Design the cover over the nose camera of a small racing quadcopter. It shields the camera in a tumble without blocking its view, and must come off together with its posts.

Datum is the craft's centre, y toward the tail, in mm. Four posts end level at (±15, -100) and (±12.5, -50), each with an M3 stud 6 long. The camera is 26 square and pivots at y = -74, 15 below the post tops. It tilts up to 15°, when its case comes within 0.4 of their level; its lens ends near y = -97. A battery standing higher than the posts begins at y = -36. Upside down, the craft may rest its whole 5.5 N here. Twenty a year, used on damp grass.

The underside must be flat and sit right on the post tops, because the tilted camera leaves only 0.4 mm. A 3 mm plywood plate does that, laser-cut and varnished. With 5.5 N midway between post rows 50 mm apart, the weakest line, 26 mm of wood between slots, sees under 2 MPa.

The front is cut back to y = -83 in the middle, so the lens looks up and out between two horns. These run on to y = -105, 8 mm ahead of the lens, and meet a flat obstacle before the lens does. Round each front stud a horn keeps at least 3 mm of wood. At the rear the plate stops at y = -41, 5 mm from the battery.

Roof and posts must lift off as one, so the studs are glued in with epoxy. Their holes are drilled to 3.1 mm after varnishing, which gives the glue bare wood and the studs' threads to grip. Ten small slots are wide enough for a 2.5 mm cable tie.

The model, in CadQuery:

```python
"""Camera roof."""

import cadquery as cq

PLY = 3
STUD_HOLE = 3.1  # drilled, with room for the glue


def both(*points):
    """Each place on the left and on the right."""
    return [(side * x, y) for x, y in points for side in (1, -1)]


ROOF_POSTS = both((15, -100), (12.5, -50))
NOSE_W, NOSE_Y = 20, -105
ROOF_HALF = [(0, -82.7), (10, -87.3), (10.4, -102.5), (12.5, NOSE_Y), (NOSE_W, NOSE_Y), (NOSE_W, -86), (17.3, -82.5), (17.3, -48.5), (15, -44.5), (10, -41)]  # horns wide enough round the studs
ROOF_SLOT = (2.8, 2.2)  # wide enough for the laser
ROOF_SLOT_X, ROOF_SLOT_Y, ROOF_SLOT_PITCH, ROOF_SLOT_COUNT = 14, -75, 5, 4
ROOF_MID_SLOTS = [(0, -55), (0, -79.5)]


def mirrored(points):
    return [(-x, y) for x, y in reversed(points)]


def whole(half):
    """A symmetric outline from its left half."""
    return half + [p for p in mirrored(half) if p[0]]


result = (
    cq.Workplane("XY")
    .polyline(whole(ROOF_HALF))
    .close()
    .pushPoints(ROOF_MID_SLOTS)
    .rect(*ROOF_SLOT)
    .pushPoints(ROOF_POSTS)  # the posts are set in with epoxy, which keys into their studs' threads; roof and posts come off as one
    .circle(STUD_HOLE / 2)
    .center(0, ROOF_SLOT_Y)
    .rarray(2 * ROOF_SLOT_X, ROOF_SLOT_PITCH, 2, ROOF_SLOT_COUNT)
    .rect(*ROOF_SLOT)
    .extrude(PLY)
)
```
